The motor slide of a drilling machine is an aluminium channel, open downward. At its left end it needs a cover against chips, which also carries the housing of a locating pin. The pin drops into a drilled tube to space dowel holes.

- Datum: the middle of the channel's top edge at its end face; "rear" and "below" count from there.
- Channel: 212 mm wide, 48 mm high, top 12 mm thick, legs 13 mm.
- M4 threads, 10 mm deep: 100 mm to front and rear, 42 mm below; 46 mm to front and rear, 8 mm below.
- Rails inside, from 12 to 37 mm below, must be covered.
- The pin housing goes on the outer side. Its M6 threads are 35 mm to the rear, 63 and 89 mm below.
- The tube, 25 mm thick, passes through the end plane, centred 76 mm below the datum.
- Up to 390 N acts along the tube, at its height. The pin may shift 0.1 mm at most.
- 300 a year.

Stiffness sets the thickness, since any flexing of the plate goes straight into the dowel spacing. The load acts 64 mm below the channel's solid top. Taken as a cantilever 50 mm wide, an 8 mm plate gives 390 × 64³ / (3 × 210,000 × 2,133) = 0.08 mm. The pin sits beside the tab and twists it, which adds about 0.05 mm, so a full push would shift it about 0.13 mm and miss the 0.1 mm limit by 0.03 mm. The plate is therefore 10 mm thick: the same sums then give 0.04 + 0.03 = 0.07 mm. This sets the pin 2 mm further out than an 8 mm plate would, so the tube's designer is asked to move its holes out by 2 mm and to make the tube 2 mm longer, which keeps the last hole clear of the end cap. In 10 mm plate the 4.5 mm holes are small for the laser and are drilled.

One flat piece does both jobs. Its upper part follows the channel's outline and reaches 40 mm down between the legs, which covers the rails. A tab hangs from it to 98 mm below the top edge. The tab starts 23 mm to the rear of the middle, so the tube passes with 10.5 mm to spare.

The holes are 4.5 mm for the four M4 screws and 6.6 mm for the two M6 screws. The plate is laser-cut from S235, tumbled and zinc plated.

CAD program (CadQuery, mm):

```python
"""Tab plate.

x points to the rear and y up. The origin is on the plate's outer face;
the channel's end face, with the brief's datum, is at z = TAB_T.
"""

import cadquery as cq

SLIDE_W = 212
SLIDE_H = 48
SLIDE_Z = 800
TAB_T = 10
END_SCREWS = [(-100, -42), (-46, -8), (46, -8), (100, -42)]
TUBE_Z = 724
BLOCK_Y = 21
BLOCK_SCREWS = [(14, -13), (14, 13)]

out = SLIDE_W / 2
end_profile = (
    cq.Workplane("XY")
    .polyline([(-out, 0), (-out, -SLIDE_H), (16 - out, -SLIDE_H), (22 - out, -40), (out - 22, -40), (out - 16, -SLIDE_H), (out, -SLIDE_H), (out, 0)])
    .close()
    .extrude(TAB_T)
    .edges("|Z and (not >Y)")
    .fillet(3)
)

y, z = BLOCK_Y + BLOCK_SCREWS[0][0], TUBE_Z - SLIDE_Z
tab = (
    cq.Workplane("XY")
    .polyline([(y - 12, -30), (y - 12, z - 22), (y + 12, z - 22), (y + 38, z + 4), (y + 38, -30)])
    .close()
    .extrude(TAB_T)
    .edges("|Z and <Y")
    .fillet(4)
)

plate = (
    end_profile.union(tab)
    .faces(">Z")
    .workplane(origin=(0, 0, 0))
    .pushPoints(END_SCREWS)
    .hole(4.5)
    .pushPoints([(BLOCK_Y + u, z + v) for u, v in BLOCK_SCREWS])
    .hole(6.6)
)

result = plate
```
